Each wheel of a skid-steered sewer crawler needs its own driven axle, 160 a year. Distances run outward from the crawler's middle plane, which the axle may not cross because its opposite number starts there. It carries a chain sprocket from 3.5 to 21 mm, two bearings of 20 mm bore at 30 to 42 and 80 to 92, and a wheel hub of 20 mm bore from 112 to 138. On half the axles a second sprocket, pinned at 65, sits between the bearings; spacers fill the gaps. At worst the axle passes 26 N·m, with 490 N on the wheel at 126, 950 N of chain pull at 10.5 and 570 N at 57. Wheels must come off from outside with one tool. Grit and sewage surround it.

Everything on this shaft goes on from one end, so I turn it from 303 bar with a 26 mm head at the inner end. One M8 screw in the outer end then clamps sprocket, spacers, bearings and hub against that head. The shaft stops at 137, 1 mm inside the hub's face, so the screw bears on the hub and not on the shaft. Its 13 mm head would drop into the 20 mm bore, so a washer 30 mm across and 4 mm thick goes under it.

Key seats 6 mm wide drive the inner sprocket and the wheel. The M8 thread lies under the wheel's key seat; at 20 mm diameter, 2.5 mm of metal remains between them.

The cross hole for the pin is the weakest section. With all bending loads simply added it sees about 27 N·m, or 70 MPa. All four axles get the hole, so there is one part to stock. Bearing journals are 20.01 mm for a press fit; beyond them the shaft drops to 19.96, so the hub slides off.

The part in CadQuery (millimetres):

```python
"""Axle."""

from math import radians, tan
import cadquery as cq

PITCH = {2: 0.4, 2.5: 0.45, 3: 0.5, 4: 0.7, 5: 0.8, 6: 1, 8: 1.25}
BEARINGS = {6004: (20, 27, 42, 12), 6001: (12, 17.1, 28, 8), 3200: (10, 17.7, 30, 14), 6805: (25, 28.8, 37, 7), 6803: (17, 19.9, 26, 5), 6800: (10, 12.9, 19, 5)}
JOURNAL = 0.005
PIN_PRESS = 0.02
AXLE_D, AXLE_HEAD, AXLE_END, AXLE_KEY = 20, 3.5, 137, 6
BEARING_X = (30, 80)
AXLE_KEYS = [(12.5, 14), (125, 20)]  # middle and length
DROP_PIN_X = 65


def turn(*corners):
    """A turned piece about z from its half section as (radius, z)."""
    return cq.Workplane("XZ").polyline(corners).close().revolve(360, (0, 0, 0), (0, 1, 0))


def point_of(d):
    return d / 2 / tan(radians(59))


def tap(z, m, depth):
    """A blind tapped hole; the core hole goes three pitches deeper."""
    core, deep = m - PITCH[m], depth + 3 * PITCH[m]
    return turn(
        (0, z + 2), (m / 2, z + 2), (m / 2, z - depth), (core / 2, z - depth),
        (core / 2, z - deep), (0, z - deep - point_of(core)),
    )


def key_seat(shaft_d, width, z, length):
    """DIN 6885 seat on the +y side of a shaft along z."""
    bottom = shaft_d / 2 - key_depth(width)
    return cq.Workplane("ZX", origin=(0, bottom, z)).slot2D(length, width).extrude(width)


def key_depth(width):
    return {3: 1.8, 4: 2.5, 6: 3.5}[width]


r, slip, width = AXLE_D / 2 + JOURNAL, AXLE_D / 2 - 0.02, BEARINGS[6004][3]
inner, outer = BEARING_X

# 6004 seats
part = turn(
    (0, 1), (13 - 0.5, 1), (13, 1 + 0.5), (13, AXLE_HEAD), (r, AXLE_HEAD),
    (r, outer + width), (slip, outer + width + 1),
    (slip, AXLE_END - 1), (slip - 1, AXLE_END), (0, AXLE_END),
)
part = part.cut(tap(AXLE_END, 8, 17))
for middle, length in AXLE_KEYS:
    part = part.cut(key_seat(AXLE_D, AXLE_KEY, middle, length))

drop_pin = (
    cq.Workplane("ZX", origin=(0, 0, DROP_PIN_X))
    .circle((6 - PIN_PRESS) / 2)
    .extrude(AXLE_D, both=True)
)
result = part.cut(drop_pin)
```
